Half of one phase in a three-phase propeller motor, in parallel with another half. Angles are from the lead direction, heights from the mounting face.

- It magnetises teeth at 5, 15, 65, 75, 125 and 135°. The two of a pair are opposed, and each pair is opposed to the next.
- Flux linkage: 1.5 mWb-turns from 29 µWb a tooth, with neighbouring coils 30° apart in phase.
- Coated tooth: 2.8 mm wide, heights 12.8 to 21.2 mm, free from 29.6 to 39.1 mm radius. Slot mouth: 1.5 mm. Neighbouring teeth, 10° away, carry coils too.
- Start: a splice of 1.9 mm bore, 21.5 mm out from the axis, 3.2 mm to the left, height 3.5 mm; it takes a second wire.
- End: beside a star wire of 29.2 mm radius, height 7.4 mm, at 135°.
- Other phases' crossovers occupy heights 8.6 and 7.4 mm.
- Base: under the coils it leaves free what is above 6.3 mm height and outside 28 mm radius. The start reaches the splice through a notch 14 mm wide, from 14 mm out, and a window in the notch's floor, 12 mm wide, from 14 to 27.5 mm out. A clamp holds the three sleeved leads up against the base's face at height 5 mm.
- Current: 7.5 A continuous, 19 A briefly.
- 1,500 a year.

The linkage asks for 1.5 / (0.029 × cos 15°) = 54 turns in series, so each of the six teeth gets nine. The wire is enamelled copper of 0.9 mm: it passes the 1.5 mm mouth and fits nine times along the tooth at 1 mm pitch. At 7.5 A it carries 12 A/mm², which relies on good cooling.

One unbroken wire makes all six coils, wound straight onto the teeth, so there is no joint between splice and star. In each pair the first coil runs from root to head; the wire then crosses to the next tooth's head and winds back to the root. This opposes the two coils and brings both ends of the pair out at the roots, without crossing the turns. But the last two turns of each second coil can't be drawn in through the slot mouth: near the root the two coils leave only 0.7 to 0.94 mm between them, and the wire is 0.99 mm over its enamel. This half is therefore wound by hand, from a wire cut to 1.8 m, of which it takes 1.65 m. For these two turns the free end is threaded endwise through the slot between the two coils, where it has 0.7 mm to spare. That is six threadings a piece, or 9,000 a year. This half is wound before all others, so the slots on the pairs' outer sides are still open and need no threading. Pulling the wire through can scrape its enamel, so the winding is tested before it is potted.

Crossovers between pairs run at 32.7 mm radius and 9.8 mm height, above the other phases' lanes. The start folds down to share the splice. The end turns along the star wire for soldering.

The model, in FreeCAD:

```python
"""Winding U1."""

import math
import FreeCAD as App
import Part
from FreeCAD import Vector

RING_Z = 13
TEETH = 36
TOOTH_STEP = 360 / TEETH
SHEET_T, SHEETS = 0.2, 40
STACK_H = SHEET_T * SHEETS
STACK_Z = RING_Z
STACK_TOP_Z = STACK_Z + STACK_H
TOOTH_W = 2.4
ROOT_R = 29.4
COAT_T = 0.2
NOTCH_W = 14
ROOF_Z = 5  # the leads are clamped up against this face
WIRE_D, TURNS, TURN_PITCH, BEND_R = 0.9, 9, 1, 1.2  # the pitch leaves room for the enamel
FIRST_TURN_R = ROOT_R + COAT_T + TURN_PITCH / 2
COIL_SIDE = TOOTH_W / 2 + COAT_T + WIRE_D / 2
PAIRS, PAIR_STEP = 3, 6  # pairs of neighbouring coils in half a phase, and the teeth from one to the next
LANE_R, LANE_Z, LANE_PITCH = 32.7, 9.8, 1.2  # crossovers run under the coils, each phase one pitch lower
LANE_STRAIGHT = 1.6  # at both ends of a lane's arc
FOLD_X = 15.5  # the starts fold back here, inside the notch
STAR_Z = LANE_Z - 2 * LANE_PITCH
LAP_SWEEP = 7
LEAD_D = 2.8
LEAD_PITCH = 3.2
SLEEVE_T = 0.35
SQUEEZE = 0.5  # of the sleeved leads, in the clamp
JAW_Z = ROOF_Z - (LEAD_D + 2 * SLEEVE_T - SQUEEZE)
LEAD_Z = (JAW_Z + ROOF_Z) / 2
SPLICE_X, SPLICE_L, SPLICE_BORE = 17.5, 8, 1.9


def turned(point, angle):
    return App.Rotation(Vector(0, 0, 1), angle).multVec(point)


def coil_sides(tooth, hand, way):
    """Where the wire passes the stack beside one tooth, from root to head. Teeth count from the leads, either way round; hand is the flank it starts on."""
    return [turned(Vector(FIRST_TURN_R + k * TURN_PITCH / 2, -way * hand * (-1) ** k * COIL_SIDE, 0), way * (tooth + 0.5) * TOOTH_STEP) for k in range(2 * TURNS)]


def at_height(point, z):
    return Vector(point.x, point.y, z)


def coil_bends(sides):
    """The half turns round a tooth, over and under it in turn: start, crown and end of each."""
    bends = []
    for k, (a, b) in enumerate(zip(sides, sides[1:])):
        z, way = (STACK_Z - COAT_T, -1) if k % 2 else (STACK_TOP_Z + COAT_T, 1)
        bends.append((at_height(a, z), at_height((a + b) * 0.5, z + way * (a - b).Length / 2), at_height(b, z)))
    return bends


def corner_bends(points, radii):
    """The arcs that round the inner corners of a run of straights."""
    bends = []
    for a, b, c, r in zip(points, points[1:], points[2:], radii):
        back, on = (a - b).normalize(), (c - b).normalize()
        half = back.getAngle(on) / 2
        bends.append((b + back * (r / math.tan(half)), b + (back + on).normalize() * (r / math.sin(half) - r), b + on * (r / math.tan(half))))
    return bends


def lane(a, b, z):
    """Corners and their radii, from the lane outside the point a, along it, and in and up to b."""
    out, back = (Vector(p).normalize() * LANE_R for p in (a, b))
    half = out.getAngle(back) / 2
    apex = (out + back).normalize() * (LANE_R / math.cos(half))
    return [*(at_height(p, z) for p in (out, apex, back, b)), at_height(b, STACK_Z)], [BEND_R, LANE_R - LANE_STRAIGHT / math.tan(half), BEND_R, BEND_R]


def lead_in(side, phase, way, z):
    """Corners and their radii, from inside a phase's splice to the first tooth."""
    y = (1 - phase) * LEAD_PITCH + way * (1 if phase else -1) * (SPLICE_BORE - WIRE_D) / 2  # side by side, without crossing
    fold = [Vector(SPLICE_X + SPLICE_L / 2, y, LEAD_Z), Vector(FOLD_X, y, LEAD_Z), Vector(FOLD_X, y, z)]
    if abs(side.y) < NOTCH_W / 2:
        return [*fold, at_height(side, z), at_height(side, STACK_Z)], [BEND_R] * 3
    corners, radii = lane(Vector(math.sqrt(LANE_R ** 2 - y ** 2), y, 0), side, z)
    return fold + corners, [BEND_R] * 2 + radii


def coil_pairs(phase, way):
    """The two coils of a pair are opposed, and so is each pair to the next."""
    first = 2 * (phase if way > 0 else 2 - phase)
    return [[coil_sides(first + PAIR_STEP * k + n, way * (-1) ** (phase + k), way) for n in (0, 1)] for k in range(PAIRS)]


def wiring(phase, way):
    """Corners and their radii of what half a phase has under its coils: the start, two crossovers, and the end on the star link."""
    z, pairs = LANE_Z - phase * LANE_PITCH, coil_pairs(phase, way)
    runs = [lead_in(pairs[0][0][0], phase, way, z)]
    for (_, before), (after, _) in zip(pairs, pairs[1:]):
        corners, radii = lane(before[0], after[0], z)
        runs.append(([at_height(before[0], STACK_Z), at_height(before[0], z), *corners], [BEND_R, *radii]))
    end = at_height(pairs[-1][1][0], STAR_Z)
    return [*runs, ([at_height(end, STACK_Z), end, turned(end, (-1) ** phase * LAP_SWEEP)], [BEND_R])]


def winding_path(phase, way):
    """First point, bends and last point of half a phase. The last two turns of each right coil are threaded endwise."""
    runs = wiring(phase, way)
    bends = corner_bends(*runs[0])
    for (left, right), run in zip(coil_pairs(phase, way), runs[1:]):
        link = [at_height(left[-1], STACK_Z), at_height(left[-1], LANE_Z), at_height(right[-1], LANE_Z), at_height(right[-1], STACK_Z)]
        bends += coil_bends(left) + corner_bends(link, [BEND_R] * 2) + coil_bends(right[::-1]) + corner_bends(*run)
    return runs[0][0][0], bends, runs[-1][0][-1]


def bent_wire(here, bends, last, d=WIRE_D):
    profile = Part.Wire([Part.makeCircle(d / 2, here, bends[0][0] - here)])
    edges = []
    for start, crown, end in bends:
        edges += [Part.makeLine(here, start), Part.Arc(start, crown, end).toShape()]
        here = end
    edges.append(Part.makeLine(here, last))
    return Part.Wire(edges).makePipeShell([profile], True, False)


phase = 0
way = 1

result = bent_wire(*winding_path(phase, way))
Part.show(result)
```
